- Clamps the bearing of a robot's tool flange and holds the seal in front of it. Datum: the front face of the head behind, and the flange axis.
- Head: eight-sided, 102 mm across the main flats and 119 mm across the corner flats. Twelve M3 threads on a 106 mm circle, in threes 16° apart, the middle one of each at a corner.
- Bearing: outer ring from 88 to 96 mm, standing 5.3 mm out of the head.
- The flange's collar, 84 mm across, turns from 5.3 to 6.8 mm.
- Seal: 74 x 84 x 5 mm, its front 12.3 mm from the datum.
- Tools may cover the whole front, so nothing may stand out of it.
- Zero marks for the flange's turn and the head's tilt must be readable here.
- Peak tilting load 113 N m; IP54; 400 a year.

The plate has to press on the bearing, not on the head. Its seat is 5 mm deep and the ring stands 5.3 mm proud, so a 0.3 mm gap stays open and all the screw force reaches the ring. Left empty, the gap would let water through to the bearing: liquid gasket, put on wet, seals it for IP54.

Outside the 96 mm seat only 3 mm remain at the flats. Steel C45 keeps that rim stiff, and grows with heat as the bearing does. The outline is laser cut from 12 mm plate to match the head; the seats and screw holes are milled.

Behind the seat the bore narrows to 90 mm. This shoulder touches the outer ring alone and clears the flange's collar. The seal sits in an 84 mm bore, flush with the front.

The M3 heads lie in counterbores 3.5 mm deep, so none stands out. Tilting adds 4 x 113 / (12 x 0.106) = 355 N to the worst screw, about a tenth of its preload. One mark is drilled in the front and one in the side. The one in the front shows the flange's turn; a tool can hide it, so it is read with the tool off.

CAD program (FreeCAD, mm):

```python
"""Nose plate. z = 0 is its back, 0.3 mm ahead of the head's front face, and z runs forward along the flange axis; HEAD_FACE, NOSE_FACE and the levels worked out from them count from the head's tilt axis."""

import math
import FreeCAD as App
import Part
from FreeCAD import Vector

LEAD = 0.5
CLEARANCE = 3.4
COUNTERBORE = 6


def polar(radius, angle, height=0):
    return Vector(radius * math.cos(math.radians(angle)), radius * math.sin(math.radians(angle)), height)


def mark(point, way):
    """A zero mark, drilled from the machined datums: an axis is mastered where its two marks line up."""
    drill = Part.makeCylinder(1.5, 3, point + way, way * -1)
    tip = Part.makeCone(1.5, 0, 0.9, point - way * 2, way * -1)
    return drill.fuse(tip)


J6_BEARING_DIAMETER = 96
J6_BEARING_WIDTH = 8
HEAD_FACE = 55
NOSE_FACE = 67
HEAD_HALF = 51
HEAD_CORNER = 30
HEAD_PLAN = [Vector(k * y, k * z, 0) for k in (1, -1) for y, z in ((HEAD_HALF, -HEAD_CORNER - 3), (HEAD_HALF, HEAD_CORNER + 3), (HEAD_CORNER + 3, HEAD_HALF), (-HEAD_CORNER - 3, HEAD_HALF))]
J6_SEAL = (74, 84, 5)
J6_BEARING_AT = HEAD_FACE - 3
NOSE_BOLTS = [(53, 45 + 90 * k + a) for k in range(4) for a in (-16, 0, 16)]
NOSE_GRIP = 8.5
NOSE_THICK = NOSE_FACE - HEAD_FACE
BEARING_FRONT = J6_BEARING_AT + J6_BEARING_WIDTH

plate = Part.Face(Part.makePolygon(HEAD_PLAN + HEAD_PLAN[:1])).extrude(Vector(0, 0, NOSE_THICK))
corners = [e for e in plate.Edges if abs(e.Vertexes[0].Z - e.Vertexes[-1].Z) > 1]
plate = plate.makeFillet(14, corners)

# The seats of the seal and the bearing, with their lead-ins, and the shoulder between them
seal = J6_SEAL[1] / 2
bearing = J6_BEARING_DIAMETER / 2
shoulder = 90 / 2
over = 1
profile = [
    (0, NOSE_THICK + over),
    (seal + LEAD + over, NOSE_THICK + over),
    (seal, NOSE_THICK - LEAD),
    (seal, NOSE_THICK - J6_SEAL[2]),
    (shoulder, NOSE_THICK - J6_SEAL[2]),
    (shoulder, BEARING_FRONT - HEAD_FACE),
    (bearing, BEARING_FRONT - HEAD_FACE),
    (bearing, LEAD),
    (bearing + LEAD + over, -over),
    (0, -over),
]
points = [Vector(r, 0, z) for r, z in profile]
bore = Part.Face(Part.makePolygon(points + points[:1])).revolve(Vector(0, 0, 0), Vector(0, 0, 1), 360)
plate = plate.cut(bore)

# Clearance holes under counterbores
for radius, angle in NOSE_BOLTS:
    plate = plate.cut(Part.makeCylinder(COUNTERBORE / 2, NOSE_THICK - NOSE_GRIP + over, polar(radius, angle, NOSE_GRIP)))
    plate = plate.cut(Part.makeCylinder(CLEARANCE / 2, NOSE_THICK + 2 * over, polar(radius, angle, -over)))

plate = plate.cut(mark(Vector(-HEAD_HALF, 0, NOSE_THICK - 3.5), Vector(-1, 0, 0)))  # of the head's tilt (J5)
plate = plate.cut(mark(Vector(46.5, 0, NOSE_THICK), Vector(0, 0, 1)))  # of the flange's turn (J6), against a reamed hole in the flange's front

result = plate
Part.show(result)
```
